Design the backbone of a robot's shin. Datum: knee axis, x outward, y forward, z up; the left leg is mirrored.

- Knee: two 32004 X bearings (42 outside), back to back, outer faces 46 apart. A sleeve in the bore, 16 long, keeps their outer rings apart.
- Link pin: 14 mm, pressed in from the inner side at y -18.4, z -44.3; 12 kN.
- Knee stop: lands at z 0, y 41 to 46; 5 kN.
- Two ankle drives, 82 diameter, crosswise at y 8, z -146 and -239. Each reacts 89 N m through a 6 mm key, 3.8 proud at its front, at x 10.5 (upper) and -10.5 (lower). A rear clamp holds them by six M5 screws: x ±11, z -99, -192.5, -286.
- Ankle: two bushes, 14 outside, flanges 1 thick, either side of a 40 mm cross at z -420.
- Covers: M3 each side at y/z 26/-82, 40/-185, 40/-201, 26/-294.

Indoor use, 40 a year.

One milled piece of 6061-T6 holds every axis of the shin in line. A welded or bolted frame would need its bores finished afterwards anyway.

The body is 46 mm wide, the spacing of the knee bearings, which share one straight bore. Behind the drives it ends at y 8, on their axes. The drives therefore drop into half bores from the rear, and the clamp closes on them. There is 8 mm of wall in front of them and 11 mm between them.

At the foot, two lugs 8 mm thick stand 42 mm apart, for the cross and two bush flanges. The ankle is free to pitch and roll, so it passes forces into the frame, but no moment about those axes. A side force still bends the frame above it. If the 65 kg robot's whole weight, 640 N, pushed sideways at the ankle, the waist 74 mm higher would take 47 N m. That is 15 MPa in its section of 24 by 34 mm, against at least 240 at yield. The frame can narrow to about 24 mm above the lugs, with a window over the waist.

The pin hole runs right through, and the key holes are made on both sides, so the same piece serves either leg.

CAD program (CadQuery, mm):

```python
"""Shin frame."""

import math
import cadquery as cq

SHIN = 420
LEAD = 0.4  # lead-in chamfer of seats, pilots and pins
BUSH_LEAD = 1
SNUG = 0.016
DOWEL = 6  # ISO 2338 m6
DOWEL_FREE = 0.02  # over a dowel's size: the reamed hole that comes off it
DRILL_POINT = 0.36  # a 140 degree point's depth over its radius
PITCH = {3: 0.5, 5: 0.8}

DRIVE_D, DRIVE_L = 82, 58
DRIVE_KEY_Z = -18.5  # of the dowels that key the ring gear, from the drive's face

SHIN_HALF = 23
KNEE_CRANK, KNEE_CRANK_ANGLE = 48, 22.5  # crank and lever lie this far from dead centre at both ends of the knee's range
KNEE_PIN = (-KNEE_CRANK * math.sin(math.radians(KNEE_CRANK_ANGLE)), -KNEE_CRANK * math.cos(math.radians(KNEE_CRANK_ANGLE)))
ANKLE_BUSH_D = 14
LINK_PIN_SEAT = 14
KNEE_BEARING_D = 42  # 32004 X to ISO 355
ANKLE_DRIVE_Y, ANKLE_DRIVE_Z = 8, (-146, -239)
CROSS_HALF = 20
LUG_T = 8
LUG_FACE = CROSS_HALF + 1 + LUG_T
SHIN_SIDE = [(46, 0), (34, 0, 10.5), (22, 27, 22), (-27, 27, 26), (-33, -59, 13), (-2, -59, 11), (8, -74, 11), (8, -298, 11), (-14, -330, 30),
             (-14, -434, 13.9), (14, -434, 13.9), (14, -390, 40), (22, -335, 40), (57, -262, 40), (57, -120, 40), (38, -50, 30), (46, -12, 5)]
SHIN_BACK = [(LUG_FACE, -440), (LUG_FACE, -385, 25), (10, -346, 25), (SHIN_HALF, -308, 30), (SHIN_HALF, 30)]
SHIN_ARCH, SHIN_WINDOW = [(CROSS_HALF + 1, -445), (CROSS_HALF + 1, -378, 20)], [(0, -342, 6.5), (17, -302, 6.5)]
CLAMP_SCREWS = [(x, ANKLE_DRIVE_Y, z) for z in (-99, -192.5, -286) for x in (11, -11)]
SHIN_SCREWS = [(26, -82), (40, -185), (40, -201), (26, -294)]


def outline(plane, *corners):
    """A polygon through corners (u, v) or (u, v, fillet radius)."""
    points = [cq.Vector(*c[:2]) for c in corners]
    wire = cq.Workplane(plane)
    for k, (p, corner) in enumerate(zip(points, corners)):
        a, b = (points[k - 1] - p).normalized(), (points[(k + 1) % len(points)] - p).normalized()
        r, half = sum(corner[2:]), a.getAngle(b) / 2
        start, end = p + a * (r / math.tan(half)), p + b * (r / math.tan(half))
        wire = wire.lineTo(start.x, start.y) if k else wire.moveTo(start.x, start.y)
        if r:
            middle = p + (a + b).normalized() * (r / math.sin(half) - r)
            wire = wire.threePointArc((middle.x, middle.y), (end.x, end.y))
    return wire.close()


def twin(plane, *corners):
    """A polygon that is symmetric about u = 0, from the corners of its +u half."""
    return outline(plane, *corners, *((-c[0], *c[1:]) for c in reversed(corners) if c[0]))


def tapped(d, reach, way, points):
    """Tapped holes: blind, two pitches past the screw's tip and drilled two more; way points out of their mouths."""
    r, pitch = d / 2, PITCH[d]
    deep, core = reach + 2 * pitch, (d - pitch) / 2
    tool = (
        cq.Workplane("XZ")
        .polyline([(0, 0), (r, 0), (r, -deep), (core, -deep), (core, -deep - 2 * pitch), (0, -deep - 2 * pitch - core * DRILL_POINT)])
        .close()
        .revolve(360, (0, 0, 0), (0, 1, 0))
        .val()
    )
    return cq.Workplane().newObject([tool.moved(cq.Plane(origin=p, normal=way).location) for p in points])


part = (
    outline("YZ", *SHIN_SIDE).extrude(LUG_FACE, both=True)
    .intersect(twin("XZ", *SHIN_BACK).extrude(99, both=True))
    .cut(twin("XZ", *SHIN_ARCH).extrude(99, both=True))
    .cut(twin("XZ", *SHIN_WINDOW).extrude(99, both=True))
)

drive_bores = (
    cq.Workplane("YZ")
    .pushPoints([(ANKLE_DRIVE_Y, z) for z in ANKLE_DRIVE_Z])
    .circle(DRIVE_D / 2)
    .extrude(LUG_FACE, both=True)
)
link_pin = cq.Workplane("YZ").center(*KNEE_PIN).circle(LINK_PIN_SEAT / 2).extrude(LUG_FACE, both=True)
part = part.cut(drive_bores).cut(link_pin)

# each drive's longer key sets it in the frame
key_x = DRIVE_L / 2 + DRIVE_KEY_Z
dowel_holes = (
    cq.Workplane("XZ", origin=(0, ANKLE_DRIVE_Y + DRIVE_D / 2 - 0.2, 0))
    .pushPoints([(x, z) for z in ANKLE_DRIVE_Z for x in (key_x, -key_x)])
    .circle((DOWEL + DOWEL_FREE) / 2)
    .extrude(-12)
)
part = part.cut(dowel_holes)

# one bore for both bearings
r = (KNEE_BEARING_D - SNUG) / 2
knee_seat = (
    cq.Workplane("XY")
    .polyline([(-SHIN_HALF, 0), (-SHIN_HALF, r + LEAD), (LEAD - SHIN_HALF, r), (SHIN_HALF - LEAD, r), (SHIN_HALF, r + LEAD), (SHIN_HALF, 0)])
    .close()
    .revolve(360, (0, 0, 0), (1, 0, 0))
)

r, mouth = ANKLE_BUSH_D / 2, CROSS_HALF + 1
ankle_seats = (
    cq.Workplane("XY", origin=(0, 0, -SHIN))
    .polyline([(-LUG_FACE, 0), (-LUG_FACE, r), (-mouth - BUSH_LEAD, r), (-mouth, r + BUSH_LEAD),
               (mouth, r + BUSH_LEAD), (mouth + BUSH_LEAD, r), (LUG_FACE, r), (LUG_FACE, 0)])
    .close()
    .revolve(360, (0, 0, 0), (1, 0, 0))
)
part = part.cut(knee_seat).cut(ankle_seats)

for way in (1, -1):
    part = part.cut(tapped(3, 5, (way, 0, 0), [(way * SHIN_HALF, y, z) for y, z in SHIN_SCREWS]))
part = part.cut(tapped(5, 8, (0, -1, 0), CLAMP_SCREWS))

result = part
```
